Gripped objects press on the palm of a powered hand with up to about 140 N, and this cover must pass that force to four drive housings, not to the circuit board over x 20 to 63, y -6 to 21.5. From the wrist face (x to the fingers, y to the thumb, z out of the palm), the knuckles lie at (87, 22, -14), (89, 3.5, -16), (85, -15, -11.5) and (79, -32, -3), rolled 4, -4, -13 and -20 degrees and splayed 1, -2, -6 and -9; each housing's roof is 17.4 mm above its knuckle axis, and behind the knuckle, from 19 to 46 mm, it is 8.4 mm wide with its underside at 8.1 mm. The thumb's root, with a 1 mm silicone gaiter to be held, comes out between x 6 and 48, a back cover meets the edge, service needs it off without visible screws, and 200 a year are made. At the wrist the cover stands on the hand's round foot, 36 mm across from x 4 to 9.5, and a 1.5 mm key must reach the thumb's adjusting screw from the thumb's side, through the seam at x 14.5, z -4.3.

The force must bypass the board, so eight 2.8 mm posts run from the cover to the housings' roofs. Even if one post took all 140 N, it would see 140 / 6.2 = 23 MPa. The rear post on the index housing overhangs the roof's chamfer and stands on only 4.4 mm²: its foot would see 140 / 4.4 = 32 MPa, still below the 45 MPa or so that printed PA12 bears.

The shell is 1.5 mm thick. Four sprung arms, 7 mm wide, snap under the outer two housings with 0.9 mm barbs, and fins beside those housings locate the cover. No screw shows, and a thin blade from the knuckle end frees the arms.

Round the thumb's opening stands a 2.4 mm collar with a 0.6 mm bead, over which the gaiter's foot is stretched. The front edge rolls down round the housings and leaves the finger links room. Raised ribs of 0.5 mm help the grip.

Posts, barbs and collar point in different directions, which suits powder printing in PA12 and would make a mould costly for 200 covers. A soft-touch coat gives the palm friction.

The part in CadQuery (millimetres):

```python
"""Palm cover."""

import math
import cadquery as cq

FINGERS = {  # knuckle, roll, splay
    "index": ((87, 22, -14), 4, 1),
    "middle": ((89, 3.5, -16), -4, -2),
    "ring": ((85, -15, -11.5), -13, -6),
    "little": ((79, -32, -3), -20, -9)}
HOUSING_TOP = 17.4
TUBE_HALF = 4.2
TUBE_Z = 8.1
HOUSING_CHAMFER = 2
WALL_REAR = -9
WALL_ENDS = -11.3
WALL_TOP = 7.4
FOOT_X = 4
FOOT_D = 36
BAND = [(74.5, 38), (76.7, 18), (77.9, 2), (74, -16), (68.2, -33), (64.5, -42)]  # rear edge of the knuckle band
COVER_SCREW_X = 7
PALM_FEET = (165, 5)
SWING_AT = (0, 7, 4)
OPPOSED = 82
PIVOT_X = 17
ADJUSTER_X = 14.5
ADJUSTER_Z = -4.3
GAITER_FOOT = [(32, 99), (40, 97), (45.5, 88), (48, 72), (48, 54), (45.5, 37), (39, 21), (29, 13),  # x, and degrees about FOOT_CENTRE (y, z)
               (19, 12), (11.5, 14), (7, 28), (5.6, 50), (5.6, 74), (8, 93), (14.5, 99), (23, 99)]
FOOT_CENTRE, GAITER_WALL, RIB_H = (3, -8), 1, 0.5
COLLAR_H = 2.4
COLLAR_WALL = 1.1
BEAD_H = 1.1
BEAD = 0.6
SKIN = {
    2: [(-18.5, -9.4), (-12.2, -16.8), (-2.9, -20.6), (8.5, -19), (17, -11.9), (20.7, -1.8), (18.4, 9.8), (10.4, 18), (-0.7, 20.6), (-11.6, 17.2), (-18.5, 9.4), (-20.8, 0)],
    12: [(-25.3, -12.2), (-15.8, -19.6), (-4, -23), (10.2, -22.8), (21.7, -16), (27, -3), (23, 10), (12, 17.5), (-1.5, 19.8), (-13.8, 17.3), (-24.3, 11.2), (-26.8, 0)],
    24: [(-29.7, -12.6), (-19, -20.3), (-5, -24.8), (11, -25.1), (25.5, -19), (31.5, -5), (26.5, 8.5), (13, 15), (-3, 17), (-16, 16.3), (-27.3, 12.3), (-31.8, 0)],
    42: [(-33, -10.5), (-22, -19), (-6, -25.3), (12, -26), (28, -20.5), (33.2, -7), (28, 7), (13, 13), (-5, 14.5), (-19, 15.5), (-29, 12.5), (-35.3, 0)],
    60: [(-36.3, -9.5), (-23, -18), (-7, -24.3), (12, -25.6), (29, -21), (33.2, -8), (28.5, 7), (13, 11.7), (-6, 12), (-21, 15.3), (-31, 13.8), (-37.8, 1)],
    77: [(-38, -9), (-24, -16.5), (-7, -22.8), (12, -23.8), (28.5, -20), (32.5, -9), (29, 3.5), (13, 5), (-6, 7), (-22, 15), (-32, 14.5), (-38.5, 2)]}
SKIN[84] = SKIN[77]
COVER_WALL = 1.5
COVER_LEAN = 8.5
BROW = [(71.8, 38), (74.8, 13), (72.7, -7), (67, -26), (60.5, -46)]  # its front edge, which leaves the drive links room to fold
BROW_T, BROW_R, BROW_ROOM = 2, 1.2, 6.7  # it rolls down round the drive housings
PALM_POSTS = {"index": [(-22, 2.2), (-38, 3.3)], "middle": [(-22, -1)], "ring": [(-22, 0), (-36.5, -2.2)], "little": [(-22, 0), (-36, 0), (-53, -2)]}  # on the drive housings
CLIPS, CLIP_PLACES, CLIP_W, BARB = {"index": 1.4, "little": 0.9}, (-32.5, -40.5), 7, 0.9  # the arms' thickness, and their places along the housings
FIN_X, FIN_T, FIN_Z = -24, 3, 14.5
SEAM = {1: [(-10, -3), (4, -3), (80, -15), (100, -15)],  # (x, z) on the thumb's side; on the other the covers' tabs interlock at the wrist
        -1: [(-10, -0.5), (7.5, -0.5), (8, -9.5), (17.5, -9.5), (19.5, -6), (100, -6)]}
SEAM_R = 2
PALM_RIBS = [[(55, -36), (66, -5), (68, 36)], [(50, -35), (61, -5), (63, 36)], [(45, -34), (56, -5), (58, 36)],
             [(40, -33), (51, -5), (53, 36)], [(34.5, -32), (40.5, -20), (44, -8)], [(29, -31), (34.5, -20), (37.5, -11)]]


def arc_slot(a, b, c, width, z0, z1):
    """A slot with round ends along the arc through three points."""
    arc = cq.Edge.makeThreePointArc(cq.Vector(*a), cq.Vector(*b), cq.Vector(*c))
    p = [arc.positionAt(s) for s in (0, 0.5, 1)]
    t = [arc.tangentAt(s) * (width / 2) for s in (0, 0.5, 1)]
    left, right = ([q + cq.Vector(-v.y, v.x, 0) * s for q, v in zip(p, t)] for s in (1, -1))
    return (
        cq.Workplane("XY", origin=(0, 0, z0))
        .moveTo(right[0].x, right[0].y)
        .threePointArc(right[1], right[2])
        .threePointArc(p[2] + t[2], left[2])
        .threePointArc(left[1], left[0])
        .threePointArc(p[0] - t[0], right[0])
        .close()
        .extrude(z1 - z0)
        .val()
    )


def along_x(points, x0, x1):
    """The prism of an outline drawn in (y, z)."""
    return cq.Workplane("YZ", origin=(x0, 0, 0)).polyline(points).close().extrude(x1 - x0).val()


def even(rows, count, steps):
    """Rows at even steps, on curves that pass through the given ones and never overshoot them."""
    rates = [[(v - u) / h for u, v in zip(a, b)] for a, b, h in zip(rows, rows[1:], steps)]
    slopes = [rates[0], *([2 * p * q / (p + q) if p * q > 0 else 0 for p, q in zip(a, b)] for a, b in zip(rates, rates[1:])), rates[-1]]
    out = []
    for i in range(count):
        s, k = i * sum(steps) / (count - 1), 0
        while k < len(steps) - 1 and s > steps[k]:
            s, k = s - steps[k], k + 1
        t, h = s / steps[k], steps[k]
        out.append([(1 + 2 * t) * (1 - t) ** 2 * a + t * (1 - t) ** 2 * h * p + t * t * (3 - 2 * t) * b + t * t * (t - 1) * h * q
                    for a, b, p, q in zip(rows[k], rows[k + 1], slopes[k], slopes[k + 1])])
    return out


def hoop(points):
    spline = cq.Edge.makeSpline(points, periodic=True, parameters=[float(k) for k in range(len(points) + 1)])
    return cq.Wire.assembleEdges([spline])


def tip_hoop(points, tip):
    """A tiny flat hoop at the tip of the cone over a hoop."""
    middle = sum(points, cq.Vector(0, 0, 0)) * (1 / len(points))
    axis = (middle - tip).normalized()
    return [tip + (p - tip - axis * (p - tip).dot(axis)) * 0.001 for p in points]


def sheathed(*hoops, closed=False):
    """The solid inside a run of hoops, with a straight face from each to the next. Flat ends shut it unless it closes on itself."""
    faces = [cq.Face.makeRuledSurface(hoop(a).Edges()[0], hoop(b).Edges()[0]) for a, b in zip(hoops, hoops[1:])]
    if not closed:
        faces += [cq.Face.makeFromWires(hoop(end)) for end in (hoops[0], hoops[-1])]
    return cq.Solid.makeSolid(cq.Shell.makeShell(faces))


def skin_section(x, row, before, after, wall):
    points = [cq.Vector(x, y, z) for y, z in zip(row[::2], row[1::2])]
    inner = []
    for k, p in enumerate(points):
        chord = (points[(k + 1) % 12] - points[k - 1]).normalized()
        inward = cq.Vector(0, -chord.z, chord.y)
        slope = inward.dot(cq.Vector(0, after[2 * k + 1] - before[2 * k + 1], after[2 * k + 2] - before[2 * k + 2])) / (after[0] - before[0])
        inner.append(p + inward * (wall * math.hypot(1, slope)))
    return hoop(inner)


def skin(wall=0):
    """The palm's outer body, or what lies deeper than wall under it."""
    places = list(SKIN)
    rows = even([[x, *(v for p in SKIN[x] for v in p)] for x in places], 15, [b - a for a, b in zip(places, places[1:])])
    return cq.Solid.makeLoft([skin_section(r[0], r[1:], rows[max(k - 1, 0)], rows[min(k + 1, 14)], wall) for k, r in enumerate(rows)])


palm = skin()
inside = skin(0.7)  # what the inner features are trimmed to


def swing(degrees):
    return cq.Location(SWING_AT, (1, 0, 0), degrees + 90)


def base(name):
    knuckle, roll, splay = FINGERS[name]
    return cq.Location(knuckle, (1, 0, 0), roll) * cq.Location((0, 0, 0), (0, 0, 1), splay)


def housing_section(half_width, bottom):
    c = HOUSING_CHAMFER
    return [(half_width, bottom), (half_width, HOUSING_TOP - c), (half_width - c, HOUSING_TOP), (c - half_width, HOUSING_TOP), (-half_width, HOUSING_TOP - c), (-half_width, bottom)]


def band_x(y, edge=BAND):
    (x0, y0), (x1, y1) = next((a, b) for a, b in zip(edge, edge[1:]) if y >= b[1])
    return x0 + (x1 - x0) * (y - y0) / (y1 - y0)


def round_foot(degrees):
    """On the foot's axis, z pointing outward."""
    return cq.Location((COVER_SCREW_X, 0, 0), (1, 0, 0), degrees - 90)


def palm_side():
    """All that lies on the palm's side of the covers' seam."""
    thumb_side, far_side = (
        cq.Workplane("XZ").polyline([*SEAM[s], (100, 40), (-10, 40)]).close().extrude(-s * 55)
        for s in (1, -1)
    )
    tabs = cq.selectors.BoxSelector((7, -55, -10), (20, 0, 0))
    return thumb_side.union(far_side.edges("|Y").edges(tabs).fillet(SEAM_R))


def behind_band(gap, edge=BAND, start=FOOT_X + 0.1):
    points = [(start, -46), *((x - gap, y) for x, y in edge[::-1]), (start, 38)]
    return cq.Workplane("XY", origin=(0, 0, -40)).polyline(points).close().extrude(85).val()


def palm_reach():
    """How far the palm cover runs: to the band at its sides, and to the drive housings' faces between them."""
    over_wall = along_x([(-46, 11), (-30, 5), (-10, -6), (20, -6), (38, -3), (38, 30), (-46, 30)], 55, 95)
    little_wall = [
        cq.Workplane(origin=(x - 0.4, -20, -10)).box(0.4 - x, y + 20, z + 10, centered=False).val().moved(base("little"))
        for x, y, z in ((WALL_REAR, 0, HOUSING_TOP), (WALL_ENDS, -6.9, WALL_TOP + 0.4))
    ]
    return behind_band(0.4).cut(over_wall.cut(behind_band(0, BROW)), *little_wall)


def palm_ribs():
    ribs = [arc_slot(*points, 2.6, -2 if points[2][1] > 0 else 1, 30) for points in PALM_RIBS]
    layer = skin(-RIB_H).cut(skin(COVER_WALL / 2))
    opening = thumb_opening(-0.5)
    return [s for rib in ribs for s in layer.intersect(rib).cut(opening).Solids() if s.Volume() > 5]


def gaiter_foot():
    """Round the gaiter's foot: each point on the palm, the way up from it, and the way in."""
    outer = max(palm.Faces(), key=lambda f: f.Area())
    hits = []
    for x, a in GAITER_FOOT:
        centre = cq.Vector(x, *FOOT_CENTRE)
        way = cq.Vector(0, math.cos(math.radians(a)), math.sin(math.radians(a)))
        ray = cq.Edge.makeLine(centre, centre + way * 80)
        p = max(ray.intersect(palm).Vertices(), key=lambda v: v.Y + v.Z).Center()
        hits.append((p, outer.normalAt(p)))
    return [(p, up, (hits[(k + 1) % 16][0] - hits[k - 1][0]).cross(up * -1).normalized()) for k, (p, up) in enumerate(hits)]


foot = gaiter_foot()


def foot_hoop(inward, height):
    return [p + up * height + way_in * inward for p, up, way_in in foot]


def thumb_opening(inward):
    inner_tip = cq.Vector(PIVOT_X, *FOOT_CENTRE)
    outer_tip = cq.Vector(*(swing(OPPOSED / 2) * cq.Location((PIVOT_X, 0, -60))).toTuple()[0])
    low, high = foot_hoop(inward, -2 * COVER_WALL), foot_hoop(inward, 2 * COLLAR_H)
    return sheathed(tip_hoop(low, inner_tip), low, high, tip_hoop(high, outer_tip))


def collar():
    neck, step = GAITER_WALL + BEAD, COLLAR_H - BEAD_H
    corners = [(neck, -0.5), (neck, step), (GAITER_WALL, step), (GAITER_WALL, COLLAR_H - 0.5), (neck, COLLAR_H), (neck + COLLAR_WALL + 0.3, COLLAR_H), (neck + COLLAR_WALL + 0.3, -0.5)]
    return sheathed(*(foot_hoop(*p) for p in corners + corners[:1]), closed=True)


def cover_bosses(angles):
    boss = (
        cq.Workplane(origin=(FOOT_X + 0.1 - COVER_SCREW_X, -3, FOOT_D / 2))
        .box(COVER_SCREW_X - FOOT_X + 2, 6, 30 - FOOT_D / 2, centered=False)
        .val()
    )
    return [boss.moved(round_foot(a)).intersect(inside) for a in angles]


def key_way():
    """A 1.5 mm key reaches the thumb's adjuster through the seam"""
    return cq.Workplane("XZ", origin=(ADJUSTER_X, 20, ADJUSTER_Z)).circle(2.2 / 2).extrude(-20)


def palm_legs():
    """Posts that carry the grip's force past the board, fins that locate the cover beside the outer drive housings,
    and arms that clip under them, which a blade frees from the knuckle end"""
    posts = [
        cq.Workplane(origin=(x, y, HOUSING_TOP)).circle(2.8 / 2).extrude(40 - HOUSING_TOP).val().moved(base(name))
        for name, places in PALM_POSTS.items() for x, y in places
    ]
    arms = []
    for (name, t), s in zip(CLIPS.items(), (1, -1)):
        y, z = TUBE_HALF + 0.1, TUBE_Z - 0.1
        side = [(s * u, v) for u, v in ((y, 40), (y, z), (TUBE_HALF - BARB, z), (TUBE_HALF - BARB, z - 0.4), (y + 0.1, z - 2), (y + t, z - 2), (y + t, 40))]
        fin = [(s * u, v) for u, v in ((y, 40), (y, FIN_Z + 0.6), (y + 0.6, FIN_Z), (y + FIN_T, FIN_Z), (y + FIN_T, 40))]
        arms += [along_x(points, x - CLIP_W / 2, x + CLIP_W / 2).moved(base(name)) for points, x in ((fin, FIN_X), *((side, x) for x in CLIP_PLACES))]
    return [leg.intersect(inside) for leg in posts + arms]


def brow():
    """The wall that shuts the palm between the drive housings."""
    lanes = []
    for name, (_, roll, _) in FINGERS.items():
        floor, (left, right) = WALL_TOP + 0.3, {"index": (-13, 22), "little": (-22, 13)}.get(name, (-13, 13))
        flare = (floor - HOUSING_TOP + HOUSING_CHAMFER) * math.tan(math.radians(roll + COVER_LEAN))
        arch = [(BROW_ROOM + max(flare, 0), floor), *((y, z + 0.2) for y, z in housing_section(BROW_ROOM, 0)[1:-1]), (min(flare, 0) - BROW_ROOM, floor)]
        lanes.append(along_x([(right, -30), (right, floor), *arch, (left, floor), (left, -30)], -30, 10).moved(base(name)))
    wall = behind_band(0, BROW).cut(behind_band(BROW_T, BROW))
    return inside.intersect(wall).cut(*lanes).Solids()


def on_brow_front(edge):
    """The long edges where the brow's front meets the outer skin."""
    p = edge.Center()
    return (
        edge.Length() > 5
        and abs(band_x(p.y, BROW) - p.x) < 0.01
        and palm.Shells()[0].distance(cq.Vertex.makeVertex(*edge.positionAt(0.5).toTuple())) < 0.01
    )


def group(solids):
    return cq.Workplane().newObject(solids)


result = (
    cq.Workplane(obj=palm)
    .cut(skin(COVER_WALL))
    .union(group(brow()))
    .intersect(palm_side())
    .intersect(cq.Workplane(obj=palm_reach()))
    .edges()
    .filter(on_brow_front)
    .fillet(BROW_R)
    .union(group(palm_ribs()))
    .union(group(palm_legs()))
    .union(collar())
    .cut(thumb_opening(GAITER_WALL + BEAD + COLLAR_WALL))
    .cut(key_way())
    .union(group(cover_bosses(PALM_FEET)))
)
```
